In a condenser capsule a stretched film, 6 µm thick, faces a fixed electrode. This part alone sets the distance between them. All positions are from the capsule's axis.

It lies on a flat brass body, Ø39.8 with a Ø28 bore, whose face is lapped flush with the electrode. The film and a clamp ring of the same outline lie on top. Twelve M1.6 screws pass through on an 18.25 radius, at 15° and every 30° from there, and three more at 90, 210 and 330°.

The electrode's net area is 348 mm² and it carries 60 V. We want 70 to 90 pF, reckoned as flat plates. The film is expected to be pulled in at about 133 V with a 50 µm gap, and that voltage goes with the gap to the power 1.5. Keep a third in hand. The rim must be airtight. 300 a year.

Thickness is the real choice here. At 40 µm the capacitance is 8.85 × 348 / 40 = 77 pF, and pull-in at 95 V leaves more than half in hand over 60 V. At 30 µm it would be 103 pF and only 62 V; at 50 µm the capacitance falls to 62 pF.

Polyester film can be had in that thickness, so the gap comes from the stock and not from machining. A sharp die cuts the outline, bore and holes. A laser would save the die, but it melts a raised bead along the edges: 5 µm of that under the film would already bring the capacitance down to 68 pF, and the rim could leak.

The ring is Ø39.8 outside and Ø28 inside, like the faces that clamp it. It supports the film right up to the bore's edge and seals the whole rim. The fifteen holes are Ø1.8, so the M1.6 screws pass without dragging on the film or wrinkling it.

CAD program (OpenSCAD, mm):

```openscad
// Gap spacer.

$fn = 96;

CLEAR = 1.8;  // for 1.6 screws
RIM_D = 39.8;  // as the brass body, film and clamp ring
SCREW_CIRCLE = 18.25;
CLAMP_SCREWS = [15:30:345];
TIE_SCREWS = [90, 210, 330];
CAPSULE_BORE = 28;
GAP = 0.04;

function polar(r, angle) = [r * cos(angle), r * sin(angle)];

CLAMP_HOLES = [for (a = CLAMP_SCREWS) polar(SCREW_CIRCLE, a)];
TIE_HOLES = [for (a = TIE_SCREWS) polar(SCREW_CIRCLE, a)];

// The outline that clamp ring, film and spacer share.
module capsule_outline(bore) {
    difference() {
        circle(d = RIM_D, $fn = 360);
        circle(d = bore, $fn = 360);
        for (p = concat(CLAMP_HOLES, TIE_HOLES))
            translate(p) circle(d = CLEAR);
    }
}

linear_extrude(GAP) capsule_outline(CAPSULE_BORE);
```
